Two of these hold the axle of a 53 kg jack that is tipped back and rolled across a yard. That makes 4,000 a year.

Work in the side view: x from the jack's centre line towards the wheels, z up from the floor. The axle is 12.7 mm in diameter, at x = 212, z = 107. The bracket stands upright on the base plate, whose top is at z = 8 and whose rear edge is at x = 162. In front it meets an upright rib that crosses it at 60 degrees. The rib's face is at x = 76.2 on the bracket's outer side, and the rib's top is at z = 211 there. Both neighbours are weldable steel.

Each wheel carries 260 N, and several times that over a kerb. When the jack is tipped back on its 200 mm tyres, nothing between the wheels may touch the floor. The parts are painted after welding.

The load lies in the plane of the plate, so a flat 6 mm S355 profile is stiff enough without a bend or a boss. Laser cutting gives the outline and the axle hole in one go, and the same part serves both sides.

The front edge is upright at x = 76.2 and welds to the rib; the foot welds to the base as far as its rear edge. From there the lower edge climbs at about 40 degrees to a round nose of 50 mm radius, so it swings clear of the floor as the jack tips.

The nose is centred close to the axle and leaves about 35 mm of steel behind the hole. The hole is 13.5 mm for the 12.7 mm axle. The 0.8 mm of play takes the paint and some misalignment between the two welded plates.

The part in CadQuery (millimetres):

```python
"""Axle bracket, drawn flat: x is that of the side view, y is the height above the floor, and z runs through the plate from its middle.

Its front edge meets the upright rib (the gusset), and its foot stands on the base.
"""

from math import acos, atan2, cos, hypot, radians, sin, tan
import cadquery as cq

BASE_T, PLATE_T = 8, 6
BASE_HALF = [(-240, 54), (103, 222), (162, 180)]
GUSSET_ANGLE = 60
BRACKET_Y, BRACKET_R, BRACKET_NOSE = 120, 50, (204, 108)
AXLE_X = 212
AXLE_Z = 107
AXLE_HOLE_D = 13.5

front = (BRACKET_Y + PLATE_T) / tan(radians(GUSSET_ANGLE)) + PLATE_T / 2 / sin(radians(GUSSET_ANGLE))
nose, heel = BRACKET_NOSE, (BASE_HALF[-1][0], BASE_T)
top = (nose[0], nose[1] + BRACKET_R)
dx, dy = heel[0] - nose[0], heel[1] - nose[1]
chin_angle = atan2(dy, dx) + acos(BRACKET_R / hypot(dx, dy))
chin = (nose[0] + BRACKET_R * cos(chin_angle), nose[1] + BRACKET_R * sin(chin_angle))

bracket = (
    cq.Workplane("XY")
    .moveTo(*top)
    .lineTo(front, top[1])
    .lineTo(front, BASE_T)
    .lineTo(*heel)
    .lineTo(*chin)
    .threePointArc((nose[0] + BRACKET_R, nose[1]), top)
    .close()
    .moveTo(AXLE_X, AXLE_Z)
    .circle(AXLE_HOLE_D / 2)
    .extrude(PLATE_T / 2, both=True)
)

result = bracket
```
